A screwdriver unit floats up and down by 12 mm under a fixed lug, pressed down by a coil spring. This rod rises from the unit, guides the spring and sets how far down the unit can go.

Heights are from the unit's shelf, 10 mm thick with an M4 thread right through. With the unit fully down, the lug spans 90 to 100 mm and has a 5.5 mm hole. The spring below it is 6 mm inside. On top of the lug lands a soft pad, 3 mm thick with a 5 mm bore, under a washer of 4.3 mm bore and 1.6 mm thickness and an M4 lock nut 5 mm high. The spring and the unit's weight pull with up to 46 N, plus the knock of each landing. One per machine, 300 a year.

The rod's length sets the rest position, so it shouldn't depend on how far a nut is turned. I give it two shoulders, 103 mm apart: 90 to the lug, 10 through it and 3 for the pad. The lower shoulder seats on the shelf. The washer is clamped on the upper one, so the pad isn't crushed by the nut.

The 5 mm shank has 0.25 mm of play all round in the lug and 0.5 mm in the spring. Each M4 end is 8 mm long with its relief, which covers washer and nut with 1.4 mm to spare.

Behind each thread is a 2 mm relief, 3 mm in diameter, so that the parts seat fully on the shoulders. This is the weakest section, yet 46 N gives only 6.5 MPa there, which leaves plenty for the landings. Bright 303 bar turns well and needs no coating that the spring would rub off.

CAD program (FreeCAD, mm):

```python
"""Driver rod."""

import FreeCAD as App
import Part
from FreeCAD import Vector

RELIEF = 2
Z_MID = 460
LUG_H = 10
LUG_Z = 26
DRIVER_Z = 391
ROD_D = 5
ROD_THREAD = 8
PAD_T = 3
DRIVER_ROD_L = Z_MID + LUG_Z + LUG_H / 2 + PAD_T - DRIVER_Z


def half_section(points):
    """The (radius, height) outline of a turned piece."""
    corners = [Vector(r, 0, z) for r, z in points]
    return Part.Face(Part.makePolygon([*corners, corners[0]]))


def stud(z, way, length):
    """The outline of an M4 end that starts at height z, with its relief and chamfer."""
    return [(1.5, z), (1.5, z + way * RELIEF), (2, z + way * RELIEF), (2, z + way * (length - 0.5)), (1.5, z + way * length), (0, z + way * length)]


length = DRIVER_ROD_L

rod = half_section([*stud(0, -1, ROD_THREAD)[::-1], (ROD_D / 2, 0), (ROD_D / 2, length), *stud(length, 1, ROD_THREAD)]).revolve(Vector(0, 0, 0), Vector(0, 0, 1), 360)

result = rod
Part.show(result)
```
